- The left hand of a running robot. It should look like a gloved hand and need not move.
- It carries up to 1 kg, such as a bag or a small flag, which a helper hangs on it. While running, that weight acts threefold: 30 N, about 70 mm beyond the wrist.
- The forearm's shell ends at the wrist in an oval of 42 x 46 mm, the longer way running fore and aft.
- A metal bar, 6 mm thick and 20 wide, continues 30 mm beyond that end along the forearm's axis, its flat sides facing left and right. An M4 thread crosses it 18 mm beyond the wrist.
- The hand must come off with one hex key after a fall.
- Outdoors, all weathers short of steady rain; 50 a year.

Since nothing moves, palm, fingers, thumb and glove become one solid piece. Sintered PA12 gives that free form without a mould.

The fingers are half closed, so a strap stays on them. They are 13 to 16 mm thick and the thumb is 18. If the slimmest finger took the whole 30 N at 36 mm, it would bear 30 x 36 / 216 = 5 MPa.

The forearm's bar enters a slot 31 mm deep, and one M4 screw from the palm side holds it. The slot is 0.3 mm thicker than the bar, with all that room on the far side. The screw draws 4 mm of palm against the bar's near face, so the hand sits without rattling. Front and rear have 0.2 mm each.

The wrist end nearly matches the forearm's oval, with a 0.3 mm seam. Finger ends are rounded, which is kinder to spectators.

The part in CadQuery (millimetres):

```python
"""Left hand. A fixed, half-closed hand; form and glove are one piece.
Origin on the elbow's axis, 190 mm above the wrist, with the arm hanging: X to the robot's left, Y to its back, Z up."""

import math
import cadquery as cq

FOREARM = 190
SEAM = 0.3
Y = cq.Vector(0, 1, 0)


def section(z, x0, x1, y0, y1, n):
    """The closed outline at height z. n: 2 an ellipse, 3 full, 6 nearly square."""
    power = lambda v: math.copysign(abs(v) ** (2 / n), v)
    turns = [math.radians(37 + k / 2) for k in range(721)]
    fine = [cq.Vector((x0 + x1 + (x1 - x0) * power(math.cos(t))) / 2, (y0 + y1 + (y1 - y0) * power(math.sin(t))) / 2, z) for t in turns]
    run = [0]
    for a, b in zip(fine, fine[1:]):
        run.append(run[-1] + (b - a).Length)
    points, i = [], 0
    for k in range(24):
        s = run[-1] * k / 24
        while run[i + 1] <= s:
            i += 1
        points.append(fine[i] + (fine[i + 1] - fine[i]) * ((s - run[i]) / (run[i + 1] - run[i])))
    return cq.Wire.assembleEdges([cq.Edge.makeSpline(points, periodic=True, parameters=list(range(25)))])


def even(rows, count=18):
    """Rows at even steps, on curves that pass through the given ones and never overshoot them."""
    steps = [math.hypot(b[0] - a[0], max(abs(v - u) for u, v in zip(a[1:5], b[1:5]))) for a, b in zip(rows, rows[1:])]
    rates = [[(v - u) / h for u, v in zip(a, b)] for a, b, h in zip(rows, rows[1:], steps)]
    slopes = [rates[0], *([2 * p * q / (p + q) if p * q > 0 else 0 for p, q in zip(a, b)] for a, b in zip(rates, rates[1:])), rates[-1]]
    for i in range(count):
        s, k = i * sum(steps) / (count - 1), 0
        while k < len(steps) - 1 and s > steps[k]:
            s, k = s - steps[k], k + 1
        t, h = s / steps[k], steps[k]
        yield [(1 + 2 * t) * (1 - t) ** 2 * a + t * (1 - t) ** 2 * h * p + t * t * (3 - 2 * t) * b + t * t * (t - 1) * h * q
               for a, b, p, q in zip(rows[k], rows[k + 1], slopes[k], slopes[k + 1])]


def skin(rows):
    """A smooth solid through rising rows (z, x0, x1, y0, y1, n)."""
    return cq.Solid.makeLoft([section(*row) for row in even(rows)])


def strand(points, diameter, across):
    """A round strand along a smooth line that bends about across: a finger, a lock of hair."""
    path = cq.Edge.makeSpline([cq.Vector(*p) for p in points])
    circles = []
    for k in range(9):
        along = path.tangentAt(k / 8)
        plane = cq.Plane(path.positionAt(k / 8), along.cross(across), along)
        circles.append(cq.Workplane(plane).circle(diameter / 2).val())
    return cq.Solid.makeLoft(circles)


BLADE_HALF = 3
KNUCKLE_Z = -260
PALM_ROWS = ((-276, -6, 13, -30, 30, 3), (-265, -12, 18, -36, 35, 3), (-238, -18, 20, -36, 34, 2.6), (-212, -20, 21, -28, 28, 2.3), (-FOREARM - SEAM, -21.5, 21.5, -24, 24, 2.2))
FINGERS = ((-24, 16, 0.9), (-7.5, 15.5, 0.97), (8.5, 14.5, 0.9), (23, 13, 0.74))  # place across the hand, thickness, length
THUMB = ((-4, -14, -224), (-14, -31, -241), (-26, -37, -262), (-31, -34, -279))

hand = cq.Workplane(obj=skin(PALM_ROWS))
lines = [([(4, y, KNUCKLE_Z), (2, y, KNUCKLE_Z - 28 * k), (-12 * k, y, KNUCKLE_Z - 48 * k), (-32 * k, y, KNUCKLE_Z - 50 * k)], d) for y, d, k in FINGERS]
for points, diameter in [*lines, (THUMB, 18)]:
    finger = (
        cq.Workplane(obj=strand(points, diameter, Y))
        .edges(cq.selectors.NearestToPointSelector(points[-1]))
        .fillet(0.38 * diameter)
    )
    hand = hand.union(finger)

# Slot for the forearm's blade
blade = (
    cq.Workplane("XY", origin=(SEAM / 2, 0, -FOREARM))
    .rect(2 * BLADE_HALF + SEAM, 20.4)
    .extrude(-31)
)

# Clearance hole and counterbore for the M4 button head screw
seat = cq.Workplane("YZ", origin=(-BLADE_HALF - 4, 0, -FOREARM - 18))
screw = seat.circle(4.5 / 2).extrude(4.01).union(seat.circle(8.5 / 2).extrude(-30))

result = hand.cut(blade).cut(screw)
```
